Between two moving legs, a machine's deck needs a fixed strip that hides the lead screw below. It spans two posts on the base plate.

Datum: front post's rear face y 0, deck surface z 0, x from the middle.

- Front post: M4 threads in that face at x ±10, z -13.
- Rear post: front face at y 382, top at z -14, M4 threads in its top at x ±10, y 391.5. The distance between the posts may vary by some tenths.
- Legs pass at x ±26 and outward. The deck's slots need the strip's edges at x ±25.
- Moving parts below reach z -4 where x is within ±15, and z -16 beyond that. They stay between y 9 and y 340.
- Wiping presses on the strip with about 20 N at mid-span.
- Clean room, wiped with isopropanol; 50 a year.

A flat strip of 1.52 sheet over this span would sag some 20 mm under a wiping hand, onto parts that pass 2.5 below it. Folding both long edges down by 12 makes a shallow channel, which sags about 0.3 mm as a simple beam. The flanges end at z -12, above the parts that move near the edges.

The sheet is aluminium 5052-H32, laser cut, bent and powder coated.

The front end turns down into a 20 mm tab, which is screwed to the front post's face and places the strip. The rear end steps down 12.5 to a foot that lies on top of the rear post. The step stops 1 short of that post, and the foot's two slots allow 1.25 each way on M4 screws. The strip therefore does not wedge between the posts if its bends make it some tenths too long. Tab and step are 43.4 wide, narrower than the channel, so that they fold clear of the flanges.

The model, in CadQuery:

```python
"""Centre strip. Origin: on its top face, at the front end. A shallow channel; its front tab places it on the front post, and its slotted foot lies on top of the rear one."""

import cadquery as cq

SIDES = (-1, 1)
SHEET, BEND_R, CORNER_GAP = 1.52, 1.6, 0.2
FOLD = BEND_R + SHEET
PLATE_13 = 12.7
PLATE_19 = 19.05
CLEAR = {3: 3.4, 4: 4.5, 5: 5.5}
DECK = 126
STRIP_W = 50
STRIP_HALF = STRIP_W / 2
STRIP_FLANGE, STRIP_TAB, STRIP_SCREW_X, STRIP_SCREW_Z = 12, 20, 10, 113
STRIP_PLAY, STRIP_FOOT, STRIP_SLOT = 1, 17, 2  # it ends short of the rear post; its foot lies on top of that, and the slots take 1.25 each way
FACE, DOCKED = 406, 166  # the legs' stroke is the difference
STROKE, OVERTRAVEL = FACE - DOCKED, 1
CARRIAGE_L = 130
CARRIAGE_Y = 479
BUFFER_H = 5
FRONT_POST = CARRIAGE_Y - CARRIAGE_L / 2 - STROKE - OVERTRAVEL - BUFFER_H  # the faces that look at each other
REAR_POST = CARRIAGE_Y + CARRIAGE_L / 2 + OVERTRAVEL + BUFFER_H
REAR_POST_TOP = 112
POST_Y = (FRONT_POST - PLATE_13 / 2, REAR_POST + PLATE_19 / 2)


def rounded(body, corners, radius):
    """Fillets the edges along x that pass through corners (y, z)."""
    edges = [body.edges(cq.selectors.NearestToPointSelector((0, y, z))).val() for y, z in corners]
    return body.newObject(edges).fillet(radius)


span, foot = REAR_POST - FRONT_POST, REAR_POST_TOP + SHEET - DECK
length = span - STRIP_PLAY

# the deck with its front tab and rear foot
strip = (
    cq.Workplane("YZ")
    .polyline([
        (span + STRIP_FOOT, foot),
        (length, foot),
        (length, 0),
        (0, 0),
        (0, -STRIP_TAB),
        (SHEET, -STRIP_TAB),
        (SHEET, -SHEET),
        (length - SHEET, -SHEET),
        (length - SHEET, foot - SHEET),
        (span + STRIP_FOOT, foot - SHEET),
    ])
    .close()
    .extrude(STRIP_HALF - FOLD - CORNER_GAP, both=True)
)
strip = rounded(strip, [(SHEET, -SHEET), (length - SHEET, -SHEET), (length, foot)], BEND_R)
strip = rounded(strip, [(0, 0), (length, 0), (length - SHEET, foot - SHEET)], FOLD)

# the deck with its side flanges
inner = STRIP_HALF - SHEET
channel = (
    cq.Workplane("XZ", origin=(0, FOLD + CORNER_GAP, 0))
    .polyline([
        (STRIP_HALF, -STRIP_FLANGE),
        (STRIP_HALF, 0),
        (-STRIP_HALF, 0),
        (-STRIP_HALF, -STRIP_FLANGE),
        (-inner, -STRIP_FLANGE),
        (-inner, -SHEET),
        (inner, -SHEET),
        (inner, -STRIP_FLANGE),
    ])
    .close()
    .extrude(-(length - 2 * (FOLD + CORNER_GAP)))
    .edges("|Y").edges(">>Z[-2]").fillet(BEND_R)
    .edges("|Y").edges(">Z").fillet(FOLD)
)

# screw holes in the tab, slots in the foot
holes = (
    cq.Workplane("XZ")
    .pushPoints([(s * STRIP_SCREW_X, STRIP_SCREW_Z - DECK) for s in SIDES])
    .circle(CLEAR[4] / 2)
    .extrude(-SHEET)
)
slots = (
    cq.Workplane("XY", origin=(0, 0, foot))
    .pushPoints([(s * STRIP_SCREW_X, POST_Y[1] - FRONT_POST) for s in SIDES])
    .slot2D(STRIP_SLOT + CLEAR[4], CLEAR[4], 90)
    .extrude(-SHEET)
)

result = strip.union(channel).cut(holes).cut(slots)
```
